A telescope is focused by moving its secondary mirror ±5 mm along the optical axis. This part slides in the secondary housing and carries the mirror.

Heights are from the lower stop face, upward.
1. Stops at 0 and 155 mm; in mid travel the part is 5 mm from each.
2. Housing bore: 100 mm.
3. Three fixed rods of 12 mm stand on a 68 mm circle. Ball bushes of 21 x 30 mm run on them, rated 410 N each.
4. The mirror's carrier plate has its top at -36 mm in mid travel, with three M5 screws on a 32 mm circle. The way to it is a 46 mm hole.
5. A lead nut enters from the top: barrel 16 x 32 mm, flange 32 mm, four M3 screws on a 25 mm circle. The screw's end is at 97 mm.
6. Mirror and plates weigh 5.8 kg, centred at -80 mm. They must tilt as little as possible from upright to level.

12 a year, -15 to 50 °C.

Tilt decides the shape: the bushes must stand as far apart as the stops allow. The body is 145 mm long, which leaves 5 mm to each stop, and has bushes at both ends of each bore. Their centres are 115 mm apart. Level, the 57 N of mirror and plates load the lower row with about 57 x 215 / 115 = 107 N, shared by three bushes.

It is turned in one piece from 6061 bar, so body and stem are in line. The body is 96 mm across, 2 mm clear of the housing. The stem is 44 mm, 1 mm clear in its hole, and ends at the carrier plate.

Three through bores of 21.03 mm take both bushes on each rod; the 0.03 mm is for retaining compound, which does not squeeze them. Three 20 mm holes between them save weight.

A central bore of 16.5 mm, 63 mm deep, takes the nut and keeps 5 mm beyond the lead screw at full upward travel.

The model, in build123d:

```python
"""Focus slide, drawn in mid travel. It runs on a row of bushes at each end; the foot of its body meets the lower stop, whose face (height 0 in the brief) is at z = 1125."""

from typing import NamedTuple
from build123d import *

PITCH = {3: 0.5, 4: 0.7, 5: 0.8, 6: 1, 8: 1.25, 10: 1.5, 12: 1.75, 16: 2, 20: 2.5}
EDGE = 0.8
HERE, OVER, HALF_TURN = Location(), Rot(180, 0, 0), Rot(0, 0, 180)


class Screws(NamedTuple):
    """Thread, length, the thickness that they clamp, and the places under their heads."""
    m: int
    length: float
    grip: float
    places: list
    kind: str = "ISO4762"


def around(count, start=0):
    return [Rot(0, 0, start + k * 360 / count) for k in range(count)]


def circle(d, count, z, start=0, turn=HERE):
    return [a * Pos(d / 2, 0, z) * turn for a in around(count, start)]


def within(frames, places):
    return [frame * place for frame in frames for place in places]


SPIDER_FOOT = 1120
MOUNT_TOP = 1322
SPIGOT_H = 5
FOCUS_TRAVEL = 5
LEAD_SCREW_L = 100
RODS = circle(68, 3, 0)
BUSH_D = 21
BOND_PLAY = 0.03
BUSH_SEAT = BUSH_D + BOND_PLAY
SLIDE_D, SLIDE_FOOT, SLIDE_TOP, STEM_D, STEM_Z = 96, SPIDER_FOOT + SPIGOT_H + FOCUS_TRAVEL, 1275, 44, 1089
NUT_T = 4
NUT_BARREL = 16
NUT_SCREWS = Screws(3, 10, NUT_T, circle(25, 4, SLIDE_TOP + NUT_T, 45))
TILT_T = 10
STEM_SCREWS = Screws(5, 20, TILT_T, circle(32, 3, STEM_Z - TILT_T, 0, OVER))


def bore(places, d, top, bottom):
    """A hole at each place, between two heights over it."""
    with Locations(*[p * Pos(0, 0, (top + bottom) / 2) for p in places]):
        Cylinder(d / 2, top - bottom, mode=Mode.SUBTRACT)


def blind_threads(places, m, depth, pitch=None):
    """Tapped two pitches deeper than the screw goes, and drilled two more."""
    pitch = pitch or PITCH[m]
    bore(places, m, 1, -depth - 2 * pitch)
    bore(places, round(m - pitch + 0.01, 1), 0, -depth - 4 * pitch)


def tapped_holes(screws, frames=(HERE,), through=0):
    places = [p * Pos(0, 0, -screws.grip) for p in within(frames, screws.places)]
    if through:
        bore(places, screws.m, 1, -through - 1)
    else:
        blind_threads(places, screws.m, screws.length - screws.grip)


def half_section(*points, edge=EDGE):
    """The half section of a turned piece from (diameter, station), anticlockwise; outside corners are chamfered by edge, or by a third number."""
    spots, outline = [Vector(p[0] / 2, p[1]) for p in points], []
    for k, here in enumerate(spots):
        back, on = spots[k - 1] - here, spots[(k + 1) % len(spots)] - here
        size = points[k][2] if len(points[k]) > 2 else edge
        if size and here.X and on.cross(back).Z > 0 and abs(back.get_angle(on) - 90) < 1 and min(back.length, on.length) > 2.2 * size:
            outline += [here + back.normalized() * size, here + on.normalized() * size]
        else:
            outline.append(here)
    return Face(Wire.make_polygon([(p.X, 0, p.Y) for p in outline]))


with BuildPart() as slide:
    revolve(half_section((0, STEM_Z), (STEM_D, STEM_Z), (STEM_D, SLIDE_FOOT), (SLIDE_D, SLIDE_FOOT), (SLIDE_D, SLIDE_TOP), (0, SLIDE_TOP)), Axis.Z)
    bore([HERE], NUT_BARREL + 0.5, SLIDE_TOP, MOUNT_TOP - LEAD_SCREW_L - 2 * FOCUS_TRAVEL)
    bore(RODS, BUSH_SEAT, SLIDE_TOP, SLIDE_FOOT)
    bore(within([HALF_TURN], RODS), 20, SLIDE_TOP, SLIDE_FOOT)  # lighten it
    tapped_holes(NUT_SCREWS)
    tapped_holes(STEM_SCREWS)

result = slide.part
```
